The milling arm of a sewer robot bolts to a ring that rolls; this part joins the two and carries the arm's lift motor. Datum: the roll axis and the part's front face, seen from behind; distances in mm.

- Ring: 17 behind the front face, 114 outside, centring bore 66 with a 2 mm O-ring in its mouth that seals against this part, three M8 threads on an 88 circle with one at the top, and a 5 mm dowel hole 44 below the axis.
- Arm housing, on the front face: M6 threads at 20 left and right, 37 below, and one 20 above; dowel holes 20 left and right, 47 below.
- Lift motor behind: axis 6.5 left and 0.4 below, pilot 16, four M3 threads on a 26 circle, face 6 behind the front.
- Air fitting 12.3 right, 14.5 above, 15.5 wide; 8 mm cable way 10 left, 21.5 below.
- Pivot eyes of radius 16 swing at both sides from 30 outwards, centred 10 ahead and 8 above.
- About 70 Nm bending, 85 Nm twisting.
- Watertight in sewage; 40 a year.

Most of this is round, so I turn it from 316 stainless and mill the rest. The outside follows the ring at 114 mm, and a 4 mm spigot centres it in the 66 mm bore.

The motor wants its seat 6 mm behind the front, while the ring lies 17 mm behind. A 56 mm pocket from the rear leaves a 6 mm web for motor, air fitting and cable. The rim stays 17 mm thick, but for 9.5 mm at the scallops for the eyes, which lie between the M8 screws, and carries the bending to these screws. The two lower M6 screws lie in that rim, so their heads are sunk from behind.

A dowel to the ring takes the twist: 85 / 0.044 = 1,930 N, or 98 MPa in a 5 mm pin. Two more locate the arm.

One O-ring groove in the front face, 1.5 mm deep, runs round motor, air, cable and upper screw together, so they need no seals of their own. Two round scallops of 35 mm clear the eyes by 1.5 mm.

The part in FreeCAD (millimetres):

```python
"""Arm flange.

Its origin is the brief's datum, with x to the right, y up and z to the rear. The places below are the robot's:
x to the rear from the front axle, y to the right, z up from the ground; within() turns them into the part's.
"""

from math import asin, cos, degrees, pi, radians, sin
import FreeCAD as App
import Part
from FreeCAD import Vector

SIDES = (-1, 1)


def polar(r, angle):
    return r * cos(radians(angle)), r * sin(radians(angle))


CLEAR = {2.5: 2.9, 3: 3.4, 4: 4.5, 5: 5.5, 6: 6.6, 8: 9}
CAP_HEAD = {2.5: (4.5, 2), 3: (5.5, 2.5), 4: (7, 3), 5: (8.5, 4), 6: (10, 5), 8: (13, 6)}  # ISO 4762: head, key
SUNK_HEAD = 2.24
PLAY = 0.06
ROLL_Z = 88
RING_D = 114
FLANGE_X = -147
RING_X = -130


def within(x, y, z):
    """The robot's place as the flange sees it."""
    return Vector(y, z - ROLL_Z, x - FLANGE_X)


FLANGE_SPIGOT = 66
FLANGE_WEB = 6
FLANGE_SCREWS = [within(FLANGE_X, y, ROLL_Z + z) for y, z in (polar(44, 90 + 120 * k) for k in range(3))]
FLANGE_DOWEL = within(RING_X - 6, 0, ROLL_Z - 44)
HUB_X = -206
HUB_Z = 47
LINK_STEP = 49
ARM_Y = 30  # half the width of bracket and head
UPPER_X, UPPER_Z = HUB_X + LINK_STEP, HUB_Z + LINK_STEP
WORM_MODULE = 2
WORM_PITCH_D = 23
SECTOR_TEETH = 29
WORM_Y = -6.5
LEAD_ANGLE = degrees(asin(WORM_MODULE / WORM_PITCH_D))
WORM_LEAD = pi * WORM_MODULE / cos(radians(LEAD_ANGLE))
SECTOR_PITCH_D = WORM_LEAD * SECTOR_TEETH / pi
WORM_Z = (WORM_PITCH_D + SECTOR_PITCH_D) / 2
LIFT_MOTOR_AT = within(FLANGE_X, WORM_Y, HUB_Z + WORM_Z)
LIFT_MOTOR_SCREWS = [LIFT_MOTOR_AT + Vector(*polar(13, 90 * k), 0) for k in range(4)]  # planetary gearhead of size 32
BRACKET_SCREWS = [within(FLANGE_X, y, z) for y, z in ((-20, 51), (20, 51), (0, 108))]
BRACKET_DOWELS = [within(FLANGE_X, side * 20, 41) for side in SIDES]
AIR_AT, WIRE_AT, WIRE_WAY = within(FLANGE_X, 12.3, 102.5), within(FLANGE_X, -10, 66.5), 8
FACE_SEAL, FACE_SEAL_Z = (51, 54, 12), 86.5  # width, height and corner of the O-ring round motor, air fitting, cable way and upper screw
EYE_R = 16


def turned(*corners):
    """A body of revolution about z through the corners (diameter, z)."""
    points = [Vector(d / 2, 0, z) for d, z in corners]
    face = Part.Face(Part.makePolygon(points + points[:1]))
    return face.revolve(Vector(0, 0, 0), Vector(0, 0, 1), 360)


def drilled(places, d, depth):
    """Holes that start at the places and run to the rear."""
    return [Part.makeCylinder(d / 2, depth, place) for place in places]


def countersunk(places, d, depth):
    heads = [Part.makeCone(SUNK_HEAD * d / 2, d / 2, (SUNK_HEAD - 1) * d / 2, place) for place in places]
    return drilled(places, CLEAR[d], depth) + heads


def rounded(width, height, corner, depth):
    """A plate with round corners about the middle of the face seal."""
    middle = within(FLANGE_X, 0, FACE_SEAL_Z)
    plate = Part.makeBox(width, height, depth, middle - Vector(width / 2, height / 2, 0))
    return plate.makeFillet(corner, [e for e in plate.Edges if e.BoundBox.ZLength > depth / 2])


length = RING_X - FLANGE_X
spigot = FLANGE_SPIGOT - PLAY
flange = turned(
    (0, 0),
    (RING_D - 1, 0), (RING_D, 0.5),
    (RING_D, length - 0.3), (RING_D - 0.6, length),
    (spigot, length),
    (spigot, length + 3.5), (spigot - 1, length + 4),
    (56, length + 4),
    (56, FLANGE_WEB),
    (0, FLANGE_WEB),
)

holes = [
    Part.makeCylinder(EYE_R + 1.5, RING_D / 2 + 1 - ARM_Y, within(UPPER_X, side * ARM_Y, UPPER_Z), Vector(side, 0, 0))
    for side in SIDES
]  # room for the eyes
holes += drilled(FLANGE_SCREWS, CLEAR[8], length)
holes += drilled(BRACKET_SCREWS, CLEAR[6], FLANGE_WEB)
holes += drilled([place + Vector(0, 0, FLANGE_WEB) for place in BRACKET_SCREWS[:2]], CAP_HEAD[6][0] + 0.5, length - FLANGE_WEB)
holes += drilled([FLANGE_DOWEL], 5, 6)
holes += drilled(BRACKET_DOWELS, 5, 6)
holes += drilled([LIFT_MOTOR_AT], 16, FLANGE_WEB)
holes += countersunk(LIFT_MOTOR_SCREWS, 3, FLANGE_WEB)
holes += drilled([AIR_AT], 16, FLANGE_WEB)
holes += drilled([WIRE_AT], WIRE_WAY, FLANGE_WEB)
for hole in holes:
    flange = flange.cut(hole)

width, height, corner = FACE_SEAL
groove = rounded(width + 2.7, height + 2.7, corner + 1.35, 1.5).cut(
    rounded(width - 2.7, height - 2.7, corner - 1.35, 1.5)
)
flange = flange.cut(groove)

result = flange.removeSplitter()
Part.show(result)
```
